Inside the soft silicone mouth of a bag-lifting vacuum cup goes a guard with two duties: film drawn inward must rest on it without shutting off the air, and the mouth's mounting sleeve must be backed from inside so that a 26 N pull can't fold it out of its seat. The guard rests on a conical ledge that falls inward at 8 degrees; the datum is that ledge at 20.2 mm diameter. The throat's floor is 23 mm across and its edge lies 3.3 mm above the datum. The sleeve's bore is 15.4 mm, flared to 16.6 mm at the top, and ends 10.4 mm below the datum in free space. With the cup fully closed, a metal spigot comes up to 16.4 mm below. Air needs at least 20 mm². The guard touches food packaging, goes in from the front without glue, and is needed 20,000 times a year.

Backing soft silicone takes something stiff that can still snap in, so this is acetal, injection moulded, in a food-contact grade.

A closed tube of 15.8 mm presses the sleeve outward by 0.2 mm a side. Its wall is 1.5 mm at the top, and it stays a full ring below the slots to bear the squeeze. A 17 mm catch runs all round, 0.2 mm beyond the sleeve's end so that it snaps home within tolerance. The tapered nose ends 13.4 mm down, 3 mm short of the spigot.

The 20.2 mm disc is cut by four slots about 2.6 mm wide, which open into the tube over roughly 18 mm². Four windows between the arms of a cross in the hub add another 15, so 33 mm² in all with the face clear, against the 20 asked for. The hub is sunk 1.4 mm below the face, and grooves join it to the slots, so film lying flat on the pads still leaves about 21 mm² through the slots' outer ends, just over the 20 asked for. Slots 2.1 mm wide would leave only 17 there, 3 short. The pads' corners and upper edges are rounded to spare the film.

CAD program (CadQuery, mm):

```python
"""Retainer."""

from math import hypot, radians, tan
import cadquery as cq

LEAD_IN = 0.3
CORNER_R, EDGE_R = 0.2, 0.5
DRAFT = 1.5  # degrees
GRIP = 0.2  # a side, of the silicone sleeve on the retainer's tube
LATCH_PLAY = 0.2  # behind the retainer's catch, so that it snaps home within the moulds' tolerance
LEDGE_AT, LEDGE_ANGLE = 2.2, 8  # the retainer's seat
SLEEVE_BORE, SLEEVE_L = 15.4, 8.2
DISC_D, DISC_H, PAD_EDGE_R, PAD_CORNER_R = 20.2, 2, 0.4, 0.6
SLOTS = 4
SLOT_W = 2.6  # leaves 21 mm2 for the air at the disc's edge when film lies flat on the pads
SLOT_PHASE = 45  # degrees from the middle of a pad, where the gate is
RECESS_D, RECESS_FLOOR_D, RECESS_DEPTH = 8.8, 8.2, 1.4
HUB_D = 9.2
HUB_H, HUB_FOOT_D = 2, 9.6
WINDOW_D, CROSS_W = 7.2, 2.1
TUBE_WALL, TUBE_END_WALL = 1.5, 0.8  # a closed ring, which bears the sleeve's pressure and leaves the hub unloaded
CATCH, CATCH_L, CATCH_LAND = 0.6, 2.8, 0.4
TUBE_R = SLEEVE_BORE / 2 + GRIP
CATCH_AT = -LEDGE_AT - SLEEVE_L - LATCH_PLAY
TUBE_END = CATCH_AT - CATCH_L
HUB_TOP = DISC_H - RECESS_DEPTH
HUB_BOTTOM = HUB_TOP - HUB_H


def slope(degrees):
    return tan(radians(degrees))


def section(*corners):
    """A section through corners (r, z); a third number rounds that corner."""
    points = [corner[:2] for corner in corners]
    sketch = cq.Sketch().polygon(points + points[:1])
    for r, z, radius in (corner for corner in corners if len(corner) == 3):
        sketch = sketch.vertices(cq.selectors.NearestToPointSelector((r, z, 0))).fillet(radius).reset()
    return sketch


def ledge(r):
    """Height of the retainer's conical seat at radius r, above the lower edge of its disc."""
    return (r - DISC_D / 2) * slope(LEDGE_ANGLE)


def retainer_section():
    """Disc, sunk hub, and the tube with its catch, which backs up the lip's sleeve."""
    nose = SLEEVE_BORE / 2 - LEAD_IN
    return section(
        (0, HUB_TOP), (RECESS_FLOOR_D / 2, HUB_TOP, EDGE_R), (RECESS_D / 2, DISC_H),
        (DISC_D / 2 - DISC_H * slope(DRAFT), DISC_H), (DISC_D / 2, 0), (TUBE_R, ledge(TUBE_R), EDGE_R),
        (TUBE_R, CATCH_AT + CATCH * slope(LEDGE_ANGLE), CORNER_R), (TUBE_R + CATCH, CATCH_AT), (TUBE_R + CATCH, CATCH_AT - CATCH_LAND),
        (nose, TUBE_END, CORNER_R), (nose - TUBE_END_WALL, TUBE_END), (TUBE_R - TUBE_WALL, 0, EDGE_R),
        (HUB_FOOT_D / 2, HUB_BOTTOM, EDGE_R), (0, HUB_BOTTOM))


def retainer_slot():
    """One of the four slots, from the hub outward; it goes no deeper than the hub."""
    top, floor = (SLOT_W / 2 + z * slope(DRAFT) for z in (DISC_H, HUB_BOTTOM))
    profile = section((-top, DISC_H), (-floor, HUB_BOTTOM, EDGE_R), (floor, HUB_BOTTOM, EDGE_R), (top, DISC_H))
    return cq.Workplane("YZ", origin=(HUB_D / 2, 0, 0)).placeSketch(profile).extrude(DISC_D / 2)


top, floor = (SLOT_W / 2 + z * slope(DRAFT) for z in (DISC_H, HUB_TOP))
slot = retainer_slot()
groove = (
    cq.Workplane("YZ")
    .placeSketch(section((-top, DISC_H), (-floor, HUB_TOP), (floor, HUB_TOP), (top, DISC_H)))
    .extrude(HUB_D / 2)
)

retainer = cq.Workplane("XZ").placeSketch(retainer_section()).revolve(360, (0, 0, 0), (0, 1, 0))
# Slots part the disc into pads; over the hub they are grooves
for tool in (slot, groove):
    for k in range(SLOTS):
        retainer = retainer.cut(tool.rotate((0, 0, 0), (0, 0, 1), SLOT_PHASE + k * 360 / SLOTS))

# Rounded corners and edges spare the film
retainer = (
    retainer.edges()
    .filter(lambda edge: edge.BoundingBox().zlen > DISC_H / 2 and abs(edge.Center().y) > SLOT_W)
    .filter(lambda edge: hypot(edge.Center().x, edge.Center().y) > DISC_D / 2 - LEAD_IN)
    .fillet(PAD_CORNER_R)
)
retainer = retainer.edges(">Z").fillet(PAD_EDGE_R)

# Four windows between the arms of the cross
windows = (
    cq.Sketch()
    .circle(WINDOW_D / 2)
    .rect(HUB_D, CROSS_W, mode="s")
    .rect(CROSS_W, HUB_D, mode="s")
    .reset()
    .vertices()
    .fillet(CORNER_R)
    .reset()
)
retainer = retainer.cut(
    cq.Workplane("XY", origin=(0, 0, HUB_BOTTOM))
    .placeSketch(windows)
    .extrude(HUB_H)
    .rotate((0, 0, 0), (0, 0, 1), SLOT_PHASE)
)

result = retainer
```
